On a motor-driven switch, the socket for the hand lever must be covered while the motor is live. A selector knob moves the cover. If the lever is still in the socket, the cover must hit it and stop the knob.

Datum: socket axis, X to the right, with the knob on manual (socket open).

- The socket's opening is 23 mm in diameter.
- The knob's spindle at (72, 0) has a round hub of 9.8 mm. A fixed post of 9.8 mm stands at (44, 0).
- A 5 mm crank pin, 18.5 mm from the spindle, swings from (85.1, -13.1) to (58.9, -13.1) by way of (72, -18.5).
- The cover slides in a gap of 2.6 mm.
- On manual, a boss to the right begins at X = 106.3.
- Fingers put up to 1 N m on the knob.
- 12,000 a year, no lubrication.

A flat slide follows from the 2.6 mm gap. It is acetal, which runs dry on its guides, injection-moulded 2 mm thick with 0.6 mm of play.

The crank pin gives 26.2 mm of travel. On manual the left edge stands at X = 13, 1.5 mm clear of the opening; on automatic it is at X = -13.2. The plate is 26 mm high, so it overlaps the 23 mm opening by 1.5 mm above and below.

One long slot, 10.1 mm wide, runs over both the fixed post and the knob's hub. These are 28 mm apart and keep the plate straight. On automatic the slot begins at X = 12.8, still outside the opening.

A foot below the plate has an upright slot of 5.2 mm, in which the pin rises and falls while it pushes sideways. At 1 N m it pushes hardest at the ends of its swing, with 1 / 0.0131 = 76 N; over the two strips beside the long slot that is a mean of 2.4 MPa.

The right end stops 0.6 mm short of the boss.

The part in FreeCAD (millimetres):

```python
"""Shutter. Covers the socket in automatic; a lever left in the socket blocks it, and with it the knob."""

import FreeCAD as App
import Part
from FreeCAD import Vector
import math


def polar(radius, angle, about=(0, 0)):
    return about[0] + radius * math.cos(math.radians(angle)), about[1] + radius * math.sin(math.radians(angle))


OPENING = 23
KNOB = (72, 0)
MODE_R = 18.5
MODE_ANGLE = -45
MODE_PIN = 5
MODE_HUB = 10
MODE_CRANK = polar(MODE_R, MODE_ANGLE)
MODE_TRAVEL = 2 * MODE_CRANK[0]
MODE_SLOT = [(KNOB[0] + MODE_CRANK[0], y) for y in (MODE_CRANK[1], -MODE_R)]
SHUTTER_T = 2
SHUTTER_POST = (44, 0)


def slot(start, end, width, height):
    a, b = Vector(*start, 0), Vector(*end, 0)
    along = (b - a).normalize() * (width / 2)
    side = Vector(-along.y, along.x, 0)
    wire = Part.Wire([
        Part.LineSegment(a - side, b - side).toShape(),
        Part.Arc(b - side, b + along, b + side).toShape(),
        Part.LineSegment(b + side, a + side).toShape(),
        Part.Arc(a + side, a - along, a - side).toShape(),
    ])
    return Part.Face(wire).extrude(Vector(0, 0, height))


def outline(corners, r, height):
    points = [Vector(x, y, 0) for x, y in corners]
    solid = Part.Face(Part.makePolygon(points + points[:1])).extrude(Vector(0, 0, height))
    upright = [e for e in solid.Edges if e.BoundBox.ZLength > height / 2]
    return solid.makeFillet(r, upright)


half, head, end = OPENING / 2 + 1.5, MODE_SLOT[0][0], KNOB[0] + MODE_TRAVEL
corners = [(half, half), (half, -half), (head - 6.5, -half), (head - 6.5, -24.5), (head + 6.5, -24.5), (head + 6.5, -half),
           (end + 7.5, -half), (end + 7.5, half)]
shutter = outline(corners, 2, SHUTTER_T)
shutter = shutter.cut(slot(SHUTTER_POST, (end, 0), MODE_HUB + 0.1, SHUTTER_T))
shutter = shutter.cut(slot(*MODE_SLOT, MODE_PIN + 0.2, SHUTTER_T))

result = shutter
Part.show(result)
```
